In a robot's elbow, this piece joins the output of a strain-wave reducer to the arm and closes the reducer's grease room. Datum: joint axis, reducer's output face at z = 0, arm toward +z.
- Reducer: output ring 110 mm outside, bore 88 H7 and 4 mm deep, with an O-ring in its face between 91 and 96 mm diameter.
- Arm: face at z = 32, bore 60 H7, 8 mm deep.
- Twelve M4 screws run from the arm into the reducer on a 102 mm circle, the first at 15°.
- A 4 mm dowel at 0° on that circle sets the angle on both sides. Its hole in the reducer is round; in the arm it is a slot, 5.03 x 4.03 mm, that points at the axis.
- A central opening takes a plug M30 x 1.5, 12 mm long. A key goes through it to a screw inside, and grease is filled there.
- 127 N m peak torque, 192 N m tilt.
- 500 needed a year.

Everything that locates this piece is concentric, so I turn it from 6061-T6 and then drill it on the mill, clocked on the pilot.

A 2 mm pilot, 87.97 mm across, enters the reducer. A 6 mm spigot, 59.97 mm across, enters the arm. Both have 0.03 mm of play in their nominal bores, so they centre the joint and the screws only clamp.

The body is 110 mm across and 32 mm high, so torque and tilt pass through a full ring under the twelve screws. Inside, a 78 mm room leaves a wall for the holes and a flat land over the O-ring. The lid is 6 mm thick; with the spigot it gives the plug its 12 mm of thread.

The dowel hole goes right through, so one pin clocks both neighbours. It is reamed in the same set-up as the bolt circle, in a position zone 0.03 mm across, set from the pilot. So it is at most 0.015 mm off, which is as far as the pilot's play lets it shift: the pin must not fight the pilot. In the arm, the slot keeps it from fighting the spigot.

The model, in CadQuery:

```python
"""Elbow seat."""

import cadquery as cq

CLEAR = {3: 3.4, 4: 4.5, 5: 5.5, 6: 6.6, 8: 9.0, 10: 11.0}
LEAD_IN = 0.5
SLIP = 0.03  # play of a pilot in its H7 bore
SPOT_FACE = 1  # milled off an extruded wall wherever a drive or bearing sits on it
JOINT_GAP = 4
PLATE_T = 18
COLUMN_H = 228
TOP_T = 18
TOP_Z = PLATE_T + COLUMN_H
ARM_H = 72
INNER_FLOOR = 12
INNER_Z = TOP_Z + TOP_T + JOINT_GAP
FORE_Z = INNER_Z + ARM_H + JOINT_GAP
UNIT_D, UNIT_LENGTH, UNIT_BRIM_D = 110, 35, 88
OUTER_M, OUTER_COUNT, OUTER_RING_D, OUTER_FIRST = 4, 12, 102, 15
UNIT_PILOT = 2
PORT_D = 30
SEAT_SPIGOT_D, SEAT_SPIGOT_H, SEAT_LID, SEAT_WALL = 60, 6, 6, 5
PIN_D = 4
ELBOW_SEAT_H = FORE_Z + UNIT_PILOT - UNIT_LENGTH - INNER_Z - INNER_FLOOR + SPOT_FACE

height = ELBOW_SEAT_H
top = height + SEAT_SPIGOT_H
rim = UNIT_D / 2
pilot, spigot, room = (UNIT_BRIM_D - SLIP) / 2, (SEAT_SPIGOT_D - SLIP) / 2, UNIT_BRIM_D / 2 - SEAT_WALL

# The lid of a reducer's grease room, from its brim (z = 0) to the arm's wall.
seat_profile = [
    (0, height - SEAT_LID),
    (room, height - SEAT_LID),
    (room, -UNIT_PILOT + LEAD_IN),
    (room + LEAD_IN, -UNIT_PILOT),
    (pilot - LEAD_IN, -UNIT_PILOT),
    (pilot, -UNIT_PILOT + LEAD_IN),
    (pilot, 0),
    (rim - LEAD_IN, 0),
    (rim, LEAD_IN),
    (rim, height - LEAD_IN),
    (rim - LEAD_IN, height),
    (spigot, height),
    (spigot, top - 2 * LEAD_IN),
    (spigot - 2 * LEAD_IN, top),
    (0, top),
]

wall_face = cq.Workplane("XY", origin=(0, 0, height))
spigot_face = cq.Workplane("XY", origin=(0, 0, top))

seat = cq.Workplane("XZ").polyline(seat_profile).close().revolve(360, (0, 0), (0, 1))
seat = (
    seat.copyWorkplane(wall_face)
    .polarArray(OUTER_RING_D / 2, OUTER_FIRST, 360, OUTER_COUNT)
    .hole(CLEAR[OUTER_M], height)
)
# The dowel's place on the bolt circle, midway between two screws.
seat = seat.copyWorkplane(wall_face).pushPoints([(OUTER_RING_D / 2, 0)]).hole(PIN_D, height)
seat = seat.copyWorkplane(spigot_face).pushPoints([(0, 0)]).hole(PORT_D, SEAT_SPIGOT_H + SEAT_LID)  # M30 x 1.5

result = seat
```
